Design the driven shaft end of a dredging auger. Distances run outward from the end of its core tube.

- Core: steel tube, 50.8 mm outside, 38.1 mm bore; the joint is permanent and carries full torque. A flight on the core runs on to 14 mm.
- Bearing housing: stands still round the shaft from 18.5 mm on, where its mouth is 50 mm across.
- Seal sleeve: 35 mm bore, from 20 to 39.5 mm, pressed on.
- Bearing: 22207, 35 mm bore, from 39.5 to 62.5 mm. This end locates the auger both ways. A circlip for a 35 mm shaft needs a groove 33 mm across and 1.6 mm wide.
- Chain sprocket: 32 mm bore, from 70.5 to 110.5 mm, teeth in the middle, 10 mm key 40 mm long.
- Load: 260 N m, both ways, with 5.3 kN of chain pull.
- Wet sludge up to the sleeve, grease beyond.
- 60 a year.

Because it is welded to the tube, I choose S355 rather than a carbon steel that could crack beside the weld. It is turned in one piece.

A 37.9 mm plug goes 35 mm into the tube, centres the stub and backs the weld. Next comes a shoulder, 50 mm across and 16 mm long, bevelled by 5 mm where it meets the tube so that the weld goes deep. The flight runs on over it.

A 47 mm collar ends at 20 mm and stops the sleeve. Collar, sleeve, bearing and circlip then form one row that holds the auger both ways. The 35 mm journal steps down to 32 mm for the sprocket.

The keyseat is open at the shaft's end, so the key bears along the whole hub. The worst section is where the hub begins, 20 mm from the chain: 106 N m of bending gives 40 MPa and the torque 44 MPa, together about 87 MPa.

The model, in CadQuery:

```python
"""Drive stub, pointing outward along z; z = 0 is the shoulder's outer face, 16 mm out from the core tube's end."""

import cadquery as cq

LEAD_IN = 0.5
KEYS = {6: (6, 3.5, 2.8), 10: (8, 5, 3.3)}  # DIN 6885 by width: height, depth in shaft, depth in hub
CHAIN_KEY_L = 40
AUGER_BEARING = (35, 72, 23)  # 22207, self-aligning by 1.5 degrees
JOURNAL_PRESS = 0.01
AUGER_SEAL = (42, 62, 7)
SEAL_SUPPORT = (56, 72, 0.5)  # DIN 988; clamped under each auger bearing's outer ring, it backs the inner seal against the water's pressure
SHAFT_CIRCLIP = (33, 1.6, 1.5)  # DIN 471 35: groove, its width, ring
HOOD_L = 587
SPROCKET_BORE = 32  # bore
SPROCKET_L = 40  # overall length, with a hub on each side
SPROCKET_KEY = 10  # keyway width
PINION_SEAT = 320.5
CORE_D, CORE_WALL, CORE_L = 50.8, 6.35, 532
STUB_PLUG = 35
STUB_COLLAR = 47
STUB_COLLAR_L = 4
STUB_SHOULDER, STUB_SHOULDER_L, STUB_BEVEL = 50, 16, 5  # the flights pass over each stub's shoulder, which is bevelled for a butt weld that the plug backs
HOUSING_NOSE = 25
HOUSING_LIP = 2
SEAL_GAP = 4.5
HOUSING_SHOULDER = HOUSING_LIP + 2 * AUGER_SEAL[2] + SEAL_GAP
HOUSING_SEAT = HOUSING_SHOULDER + SEAL_SUPPORT[2]
X = cq.Vector(1, 0, 0)
Z = cq.Vector(0, 0, 1)


def turned(*section):
    """A body of revolution about z from its half section: (radius, z), or (radius, z, chamfer)."""
    points = []
    for before, here, after in zip(section[-1:] + section[:-1], section, section[1:] + section[:1]):
        p = cq.Vector(*here[:2])
        points += [p + (cq.Vector(*q[:2]) - p).normalized() * here[2] for q in (before, after)] if len(here) > 2 else [p]
    return cq.Workplane("XZ").polyline([(p.x, p.y) for p in points]).close().revolve(360, (0, 0), (0, 1))


def keyseat(width, length, shaft_d, z):
    """The pocket for a parallel key on the +x side of a shaft along z."""
    floor = cq.Plane(origin=(shaft_d / 2 - KEYS[width][1], 0, z), xDir=Z, normal=X)
    return cq.Workplane(floor).slot2D(length, width).extrude(KEYS[width][0])


BEARING_SEAT = (HOOD_L - CORE_L) / 2 - HOUSING_NOSE + HOUSING_SEAT  # from the shoulder's outer face
PINION_START = PINION_SEAT - CORE_L / 2
JOURNAL = (AUGER_BEARING[0] + JOURNAL_PRESS) / 2


def stub_section(collar):
    plug, tip = CORE_D / 2 - CORE_WALL - 0.1, -STUB_SHOULDER_L - STUB_PLUG
    return [(0, tip), (plug, tip, 1), (plug, -STUB_SHOULDER_L), (STUB_SHOULDER / 2, -STUB_SHOULDER_L, STUB_BEVEL), (STUB_SHOULDER / 2, 0, LEAD_IN),
            (STUB_COLLAR / 2, 0), (STUB_COLLAR / 2, collar, LEAD_IN), (JOURNAL, collar)]


def chain_keyseat(start):
    """Open at the shaft's end, so that the key bears all along a hub that begins at `start`."""
    return keyseat(SPROCKET_KEY, CHAIN_KEY_L + SPROCKET_KEY, SPROCKET_BORE, start + SPROCKET_L / 2)


end, clip, (groove, wide, _), r = PINION_START + SPROCKET_L + 0.5, BEARING_SEAT + AUGER_BEARING[2], SHAFT_CIRCLIP, SPROCKET_BORE / 2 - 0.01
stub = turned(
    *stub_section(STUB_COLLAR_L), (JOURNAL, clip), (groove / 2, clip), (groove / 2, clip + wide), (JOURNAL, clip + wide),
    (JOURNAL, PINION_START, LEAD_IN), (r, PINION_START), (r, end, 1), (0, end),
).cut(chain_keyseat(PINION_START))

result = stub
```
